- Pushes the pin out of a bicycle chain; swings out of a folding handle, which then turns it.
- Datum: pivot centre. The screw turns on a 6.8 mm sleeve and stays captive. Washers leave up to 5.5 mm for it.
- A breaker body with a 10 mm long M6 x 1 thread runs on it. Stowed, the body's back face is 12.5 mm from the datum and can run in to 10.9 mm.
- From that back face, the chain rests against a wall at 25.1 mm. The wall's outer face is at 30.4 mm, and the stowed tip must not stand out of it.
- Chain: 3.6 mm pins, up to 7.4 mm wide. The tip must follow the pin right through.
- Load: 3 kN on the tip, 2.5 N m of torque.
- Dirty, wet; 200,000 a year.

The tip has to pass through the chain's plates behind a 3.6 mm pin, so it is 3.3 mm across. It is 8 mm long: longer than the 7.4 mm chain, so the pin is out before the thread meets the near plate. At 3 kN it carries 3,000 / 8.55 = 350 MPa.

The tip ends 42 mm from the pivot. Stowed, it lies 0.9 mm inside the body's outer face.

The thread runs from 34 mm back to 10 mm, so it covers the body's closest position at 10.9. It is rolled on 5.3 mm wire, close to the pitch diameter of M6 x 1. The wire also fits the 5.5 mm between the washers.

The rest is curled into a 7 mm eye, with a tail that closes it on the sleeve. The eye carries only the torque, as the push stays between thread and tip.

Hardened 42CrMo4, nickel-chrome plated, resists wear at the tip and in the thread.

The model, in CadQuery:

```python
"""Push screw."""

import math

import cadquery as cq

EYE_D = 7  # also the holes of the handle's side plates and of the washers
WRAP, TAIL, END_BREAK = 218, 7.5, 0.3
PUSH_WIRE = 5.3
PUSH_D = 6
PUSH_REACH, PUSH_THREAD, TIP_D, TIP_L, TIP_BREAK = 42, 24, 3.3, 8, 0.2


def curl_r(depth):
    """Centre-line radius of the eye in wire of that depth."""
    return (EYE_D + depth) / 2


THREAD_BREAK = (PUSH_D - PUSH_WIRE) / 2 + END_BREAK


def eye_path(depth, reach):
    """The shank lies along +x below the pivot, and the tail curls back over it."""
    r = curl_r(depth)
    mid = math.radians(-90 - WRAP / 2)
    end = math.radians(-90 - WRAP)
    curl = (r * math.cos(end), r * math.sin(end))
    tail = (curl[0] + TAIL * math.sin(end), curl[1] - TAIL * math.cos(end))
    path = (
        cq.Workplane("XY")
        .moveTo(reach, -r)
        .lineTo(0, -r)
        .threePointArc((r * math.cos(mid), r * math.sin(mid)), curl)
        .lineTo(*tail)
        .wire()
    )
    return path, (tail[0], tail[1], 0)


def tip_plane(depth, reach):
    return cq.Workplane("YZ", origin=(reach, -curl_r(depth), 0))


def round_wire(d, reach):
    path, tail_end = eye_path(d, reach)
    return (
        tip_plane(d, reach)
        .circle(d / 2)
        .sweep(path)
        .faces(cq.selectors.NearestToPointSelector(tail_end))
        .edges()
        .chamfer(END_BREAK)
    )


shoulder = PUSH_REACH - TIP_L
thread = tip_plane(PUSH_WIRE, shoulder).circle(PUSH_D / 2).extrude(-PUSH_THREAD)
tip = (
    tip_plane(PUSH_WIRE, shoulder)
    .circle(TIP_D / 2)
    .extrude(TIP_L)
    .faces(">X")
    .edges()
    .chamfer(TIP_BREAK)
)

result = (
    round_wire(PUSH_WIRE, shoulder)
    .union(thread)
    .faces(">X")
    .edges()
    .chamfer(THREAD_BREAK)
    .union(tip)
)
```
